Where the balls of a linear guide turn back, a small insert forms the inner side of their track. The 6.35 mm balls make a half turn of 5.5 mm radius through a passage 6.8 mm in diameter. The insert sits in an end cap, in a half-round seat of 3.45 mm radius and 8.92 mm length whose axis lies in the cap's inner face, midway between the two ball passages. It must stay there by itself until the flat end of the carriage body closes the seat. Grease arrives at the seat's upper end through a channel 1.6 mm wide and 1 mm deep, cut in that same inner face, and has to reach the balls on both sides. Fitters should not have to mind which end is up. Forces are only those of unloaded balls pushing past. 200,000 a year.

Balls rub along this insert, so it is acetal, which slides well without much grease. Injection moulding suits the number and the small curved track, which opens toward the pull; the mould parts at the flat back.

It is half a cylinder of 3.4 mm radius and 9 mm length. That length is 0.08 mm over the seat's, so its ends are nipped and it stays put. A round track of 3.4 mm radius is sunk into the curved side and leaves a waist 2.1 mm thick.

From each end a groove 1.6 mm wide and 1 mm deep runs 1.9 mm along the flat back, in line with the cap's channel. It meets a 1 mm wide cross groove that lets grease out to both sides, at the edge of the track. The waist itself stays uncut. Both ends are alike, so either may be up.

The part in CadQuery (millimetres):

```python
"""Return guide."""

import math

import cadquery as cq

RETURN_D = 6.8  # return passage
TURN_R = 5.5
CHANNEL_W = 1.6
CHANNEL_DEEP = 1
GUIDE_R = 3.4
GUIDE_H = 9
OUTLET_Z, OUTLET_W = 2.6, 1


def guide_channels():
    """Grease runs down the guide's back and out to both sides; either end may be up."""
    return (
        cq.Workplane("YZ")
        .moveTo(0, (OUTLET_Z + GUIDE_H / 2) / 2)
        .rect(CHANNEL_W, GUIDE_H / 2 - OUTLET_Z)
        .extrude(CHANNEL_DEEP)
        .moveTo(0, OUTLET_Z)
        .rect(2 * GUIDE_R, OUTLET_W)
        .extrude(CHANNEL_DEEP)
        .mirror("XY", union=True)
    )


# half height of the return passage where it leaves the guide's round side
mouth_z = math.sqrt((RETURN_D / 2) ** 2 - (TURN_R - GUIDE_R) ** 2)

guide = (
    cq.Workplane("YZ")
    .moveTo(0, -GUIDE_H / 2)
    .lineTo(GUIDE_R, -GUIDE_H / 2)
    .lineTo(GUIDE_R, -mouth_z)
    .threePointArc((TURN_R - RETURN_D / 2, 0), (GUIDE_R, mouth_z))
    .lineTo(GUIDE_R, GUIDE_H / 2)
    .lineTo(0, GUIDE_H / 2)
    .close()
    .revolve(180, (0, 0, 0), (0, -1, 0))
    .cut(guide_channels())
)

result = guide
```
